In a braking resistor, 0.4 mm nichrome wire is wound on a flat ceramic core 5 mm thick. We need the part that joins the wire's start to a 1.5 mm² cable core.

From the middle of the core's end face, x runs inward and y across.

- A round-ended bore, 5 x 1 mm, enters at y = -7.5.
- The wire crosses the top face at x = 3.9, welded on taut with 6 N towards y = -23. Its next run there is at 5.75.
- A ceramic plate slides on, from x = -4 to -7, with a matching slot.
- The cable core is welded on beyond it. Bare metal ends by -11.
- Wire and part stay 1.3 mm from the case wall, 4.75 mm above the core's middle.

The wire carries 1.2 A at 400 °C, briefly 11.8 A and 810 °C. Yearly need: 20,000.

The part must sit in the bore and offer a weld face on top of the core, so it is a fork. It is stamped from bare 0.5 mm nickel strip, which spot-welds well to nichrome. The grade specified, nickel 200, does not bear the heat: above about 315 °C its carbon comes out as graphite and in time makes it brittle, and the wire on the tab runs at 400 °C. It must be changed to low-carbon nickel 201, which welds as well and bears the heat.

One 4 mm strip forms both prong and tail. The prong goes 8 mm into the bore, well past the wire's pull at 3.9 mm. The tail passes through the plate's slot and leaves 3.5 mm for the cable weld.

A 1.7 mm bar leads sideways to the tab, 0.3 mm clear of the plate. If the core holds the tab level, the winding pull bends the bar to about 6 x 6.7 / 0.24 = 170 MPa; whether nickel bears that is to be tested.

The tab is cranked up and over the core's edge. It ends 1 mm past the weld, short of the next run. With the wire on it, 1.35 mm remains to the case.

The part in OpenSCAD (millimetres):

```openscad
// Start terminal.

$fn = 96;

SEAL_L = 14;
WELD_X = 10.5;  // from the case's mouth to the tail's end
PLUG_T = 3;
PLUG_GAP = 4;  // keeps the hot core off the ceramic plate
FORMER_L = 73;
FORMER_X = SEAL_L + PLUG_T + PLUG_GAP;
FORMER_T = 5;
TURNS = 84;
WIRE_PITCH = 0.75;
WINDING_X = (FORMER_L - (TURNS - 1) * WIRE_PITCH) / 2;
WIRE_SPAN = 1.5;  // from the first turn to the wire's weld
WELD_EDGE = 1;  // from there to the tab's end
START_X = WINDING_X - WIRE_SPAN;

// the fork and its strip
STRIP_T = 0.5;
STRIP_W = 4;
TAIL_Y = 7.5;
TAIL_L = FORMER_X - WELD_X;
START_Y = -13.5;
START_PRONG = 8;
START_BAR_X = -3.7;
START_BAR = 1.7;

// Points of an arc about c, from angle a to angle b.
function arc(c, r, a, b) =
    let (n = $fn / 4)
    [for (i = [0:n]) let (w = a + (b - a) * i / n) c + r * [cos(w), sin(w)]];

// Section of a strip that comes from root, climbs the former's end at x = 0 and lies on its face.
// Inside radii are one thickness.
module terminal_tab(root) {
    t = STRIP_T;
    x = -1.5 * t;
    z = (FORMER_T + t) / 2;
    end = START_X + WELD_EDGE;
    foot = [x - 1.5 * t, 1.5 * t];  // centres of the two bends
    head = [x + 1.5 * t, z - 1.5 * t];
    polygon(concat(
        [[root, -t / 2]],
        arc(foot, 2 * t, -90, 0),
        arc(head, t, 180, 90),
        [[end, z - t / 2], [end, z + t / 2]],
        arc(head, 2 * t, 90, 180),
        arc(foot, t, 0, -90),
        [[root, t / 2]]
    ));
}

module terminal() {
    linear_extrude(STRIP_T, center = true) {
        translate([-TAIL_L, -TAIL_Y - STRIP_W / 2])
            square([TAIL_L + START_PRONG, STRIP_W]);
        translate([START_BAR_X, START_Y])
            square([START_BAR, -START_Y - TAIL_Y]);
    }
    translate([0, START_Y, 0])
        rotate([90, 0, 0])
            linear_extrude(STRIP_W, center = true)
                terminal_tab(START_BAR_X);
}

terminal();
```
